A servo motor turns a robot arm of 1850 mm reach on its base, through a spur pair in grease and a 36.75:1 reducer. This is the small gear on the motor. All distances are from the motor's flange face, along its shaft.

- Shaft: 22 mm across and 57 mm long, with a 6 mm key and an M6 thread in its end, 15 mm of it usable.
- Mating gear: 92 teeth, module 2, 20°, on a parallel axis 120 mm away. Its teeth lie from 65 to 83 mm.
- A ball bearing of 15 x 28 x 7 mm supports the far end. Its housing seat ends at 97.5 mm, and a pocket 22 mm across goes on to 105.5 mm.
- The room round the gear is 70 mm across, down to 88 mm.
- Torque: 9.55 N m continuous, 24 N m peak, in both directions.
- Play adds to the robot's error: take no more than 0.05 mm off each tooth.
- We can't grind gear teeth.
- Quantity: 400 a year.

The centre distance fixes the teeth: 2 x 120 / 2 − 92 = 28. At peak torque they carry 24 / 0.028 = 860 N, about 70 MPa of bending over the 18 mm they share with the wheel.

As the teeth can't be ground, no quench may follow the hob. The bar is therefore 42CrMo4 that comes hardened and tempered; it is turned, slotted and hobbed, with 0.04 mm off each tooth. The face is 22 mm wide, 2 mm over the wheel at each end.

The teeth lie beyond the shaft's end, so a 38 mm hub reaches back 32 mm over the shaft. An M6 x 55 screw through the gear draws the floor of the blind bore onto the shaft's end, which sets its position. The keyway runs out into a 3.15 mm groove at that floor.

Past the teeth, an 18 mm shoulder and a ground 15.01 mm seat carry the bearing, so the shaft isn't loaded as a cantilever.

The part in CadQuery (millimetres):

```python
"""J1 pinion. z = 0 is the far face of its teeth, 85 mm from the motor's flange face, and z runs back toward the motor."""

import math
import cadquery as cq

EDGE = 0.5
J1_BACKLASH = 0.04  # off each tooth: 0.04 mm at the tool
CLEARANCE = 6.6  # for the M6 screw in the shaft's end
KEY = (6, 2.8)  # DIN 6885: width, depth in the hub
PILOT_BEARING = (15, 28, 7)
PILOT_PRESS = 0.01
J1_MODULE = 2
J1_PINION_TEETH = 28
KEY_RELIEF = 3.15  # the width of the groove that a blind keyway runs out into

shaft_d = 22
width = 22
floor = 28
hub_d, end = 38, 60
shoulder_d, shoulder = 18, 5  # for a bearing beyond the teeth
key_relief_d = shaft_d + 2 * KEY[1] + 1.4


def polar(r, angle):
    return r * math.cos(math.radians(angle)), r * math.sin(math.radians(angle))


def gear_gap(module, teeth, backlash, width):
    """One gap between involute teeth of 20 degrees, centred on +x."""
    pitch, angle = module * teeth / 2, math.radians(20)
    base, root, tip = pitch * math.cos(angle), pitch - 1.25 * module, pitch + 1.1 * module

    def involute(r):
        return math.tan(math.acos(base / r)) - math.acos(base / r)

    def half(r):
        return math.degrees((math.pi * module / 2 + backlash) / (2 * pitch) + involute(r) - involute(pitch))

    start = max(base, root + 0.3 * module)
    radii = [start + (tip - start) * k / 4 for k in range(5)]
    foot = half(start) - math.degrees(0.2 * module / root)
    lower, upper = [[polar(r, side * half(r)) for r in radii] for side in (-1, 1)]
    return (
        cq.Workplane("XY", origin=(0, 0, -1))
        .moveTo(*polar(root, -foot))
        .lineTo(*lower[0])
        .spline(lower[1:], includeCurrent=True)
        .lineTo(*upper[-1])
        .spline(upper[-2::-1], includeCurrent=True)
        .lineTo(*polar(root, foot))
        .close()
        .extrude(width + 2)
    )


# toothed rim
gear = (
    cq.Workplane("XY")
    .circle(J1_MODULE * (J1_PINION_TEETH / 2 + 1))
    .extrude(width)
    .edges("%CIRCLE")
    .chamfer(EDGE)
)

# hub and the shaft's blind bore
gear = (
    gear.faces(">Z").workplane().circle(hub_d / 2).extrude(end - width)
    .faces(">Z").workplane().hole(shaft_d, end - floor)
    .faces(">Z").edges().chamfer(EDGE)
)

# shoulder and seat of the pilot bearing, and the screw's hole
gear = (
    gear.faces("<Z").workplane().circle(shoulder_d / 2).extrude(shoulder)
    .faces("<Z").edges().chamfer(EDGE)
    .faces("<Z").workplane().circle((PILOT_BEARING[0] + PILOT_PRESS) / 2).extrude(PILOT_BEARING[2])
    .faces("<Z").edges().chamfer(EDGE)
    .faces("<Z").workplane().hole(CLEARANCE)
)

# keyway and the groove at its end
at_floor = cq.Workplane("XY", origin=(0, 0, floor))
relief = at_floor.circle(key_relief_d / 2).extrude(KEY_RELIEF)
keyway = cq.Workplane("XY", origin=(0, 0, floor)).box(
    shaft_d / 2 + KEY[1], KEY[0], end - floor, centered=(False, True, False)
)
gear = gear.cut(relief).cut(keyway)

# teeth
gap = gear_gap(J1_MODULE, J1_PINION_TEETH, J1_BACKLASH, width).val()
gaps = (
    cq.Workplane("XY")
    .polarArray(0, 0, 360, J1_PINION_TEETH)
    .eachpoint(lambda loc: gap.moved(loc))
)

result = gear.cut(gaps)
```
